- A camera tray hangs between two of these upright plates and tilts with them. One is driven by a motor, the other turns on a plain axle; the same part should serve both sides. Datum: tilt axis, y up.
- Motor or axle: 12 mm pilot by 1.5 mm, four M3 threads on a 22 mm circle at 45 degrees.
- Tray: 36 mm wide and 6 mm thick, top face at y = -26. Its end has M3 threads at x = ±10 and 2 mm dowels at x = ±15, at mid-thickness. The dowels' spacing varies by ±0.07 mm.
- Load: tray and camera, 0.56 kg, at 3 g; 0.25 N m from the motor.
- Keep within 40 mm of the axis, so it swings clear.
- 240 a year.

Each plate carries 0.28 kg, about 8 N in a landing, so 3 mm of 6061-T6 sheet is plenty. Its outline is laser-cut: a half-round top of 18 mm radius on a 36 mm wide leg, as wide as the tray. The leg ends 34 mm below the axis, 2 mm past the tray, and its rounded corners stay inside the 40 mm swing.

The tray must hang square to the tilt axis, which is the dowels' work. One fits a reamed 2.02 mm hole. The other fits a milled slot, 2.4 x 2.04 mm, lying along the line between them. It absorbs the varying spacing but still stops rotation, and 1.8 mm of metal remains outside it. Screws in 3.4 mm holes then only clamp.

A 12.2 mm hole centres motor or axle. Both have the same screw circle, so one part fits either side. A 22 x 8 mm slot between the two joints removes metal that carries little.

The model, in CadQuery:

```python
"""Cheek."""

import math
import cadquery as cq

M3_CLEAR = 3.4
PIN_PRESS = 0.02
G_PILOT = 12
G_BELL_PCD = 22
SIDE_T = 3
CRADLE_W, CRADLE_T, CRADLE_DROP, CRADLE_PITCH = 36, 6, 26, 20
PEG_D = 2
CRADLE_PEGS = 30
PEG_HOLE, PEG_SLOT = PEG_D + PIN_PRESS, (2.4, 2.04)  # each plate takes one dowel in a reamed hole and the other in a milled slot, whose width holds +-0.02


def peg_seats(hole, slot):
    """The hole places a plate on its dowels; the slot points at the hole, so it clocks the plate and leaves their distance free."""
    angle = math.degrees(math.atan2(hole[1] - slot[1], hole[0] - slot[0]))
    return (
        cq.Workplane("XY")
        .pushPoints([hole])
        .circle(PEG_HOLE / 2)
        .pushPoints([slot])
        .slot2D(*PEG_SLOT, angle)
        .extrude(SIDE_T)
    )


def motor_face(pilot, pcd):
    """The pilot and screw holes that take a gimbal motor's base or bell."""
    return (
        cq.Workplane("XY")
        .circle(pilot / 2 + 0.1)
        .polarArray(pcd / 2, 45, 360, 4)
        .circle(M3_CLEAR / 2)
        .extrude(SIDE_T)
    )


CHEEK_SEATS = [(side * CRADLE_PEGS / 2, -CRADLE_DROP - CRADLE_T / 2) for side in (1, -1)]

face, seats, foot = motor_face(G_PILOT, G_BELL_PCD), peg_seats(*CHEEK_SEATS), CRADLE_DROP + CRADLE_T + 2
cheek = (
    cq.Workplane("XY")
    .moveTo(-CRADLE_W / 2, 0)
    .threePointArc((0, CRADLE_W / 2), (CRADLE_W / 2, 0))
    .lineTo(CRADLE_W / 2, -foot)
    .lineTo(-CRADLE_W / 2, -foot)
    .close()
    .extrude(SIDE_T)
    .edges("|Z")
    .edges("<Y")
    .fillet(3)
    .faces(">Z")
    .workplane(origin=(0, 0, 0))
    .pushPoints([(0, -19.5)])
    .slot2D(22, 8)
    .cutThruAll()
    .pushPoints([(side * CRADLE_PITCH / 2, -CRADLE_DROP - CRADLE_T / 2) for side in (1, -1)])
    .hole(M3_CLEAR)
    .cut(seats)
    .cut(face)
)

result = cheek
```
